Four short control links in a helicopter need a hinged end: two at the swashplate, two at the tail rotor. That makes 80 a year.

The hinge is a shoulder screw with a shank 3.96 mm in diameter and 6.1 mm long. Square to it, along the link, comes a turnbuckle with a body 6 mm long and 11.5 mm of M3 thread at each end. At its far end is a ball joint whose end face lies 18 mm from the ball's centre. Hinge to ball is 46.5 to 47 mm, and each end has a 1.5 mm locking nut. Leave some adjustment.

The worst push or pull is 95 N, when the tail servo stalls. The tail links also circle the tail shaft at 5,630 rpm, 23 mm out, so the piece's own weight turns into load.

At the tail the acceleration is 0.023 × 590² = 8,000 m/s². In 7075 this piece weighs about 2.4 g and pulls 19 N on its hinge; in steel it would pull over 50 N. So it is aluminium, milled from plate.

It is 6 mm thick on a 6.1 mm shank, so the screw can be tightened and the hinge still turns. The 4 mm bore spreads 95 N over 24 mm², about 4 MPa, which is mild for a joint that only rocks.

From hinge to end face it measures 17 mm. Take that, the ball joint, the turnbuckle's body and both nuts from 46.5 mm, and 2.5 mm is left for adjustment. The M3 thread is 10 mm deep and takes about 8.5 mm of the turnbuckle. Its drilled end stops 3.5 mm short of the hinge bore. The body is 8 mm wide, with rounded corners at the hinge so that it can swing.

CAD program (CadQuery, mm):

```python
"""Knuckle. The hinged end of both swashplate links and both tail links; the link runs along X."""

import cadquery as cq

PITCH = {3: 0.5}  # metric coarse threads

KNUCKLE_LENGTH = 17
LEVER_T = 6

part = (
    cq.Workplane("XY")
    .box(KNUCKLE_LENGTH + 4, 8, LEVER_T, centered=(False, True, True))
    .translate((-4, 0, 0))
    .edges("|Z and <X")
    .fillet(3)
)
part = part.faces(">Z").workplane(origin=(0, 0, 0)).hole(4)

# Blind threads, drilled three pitches deeper.
part = (
    part.faces(">X")
    .workplane(origin=(0, 0, 0))
    .hole(3, 10)
    .faces(">X")
    .workplane(origin=(0, 0, 0))
    .hole(3 - PITCH[3], 10 + 3 * PITCH[3])
)

result = part
```
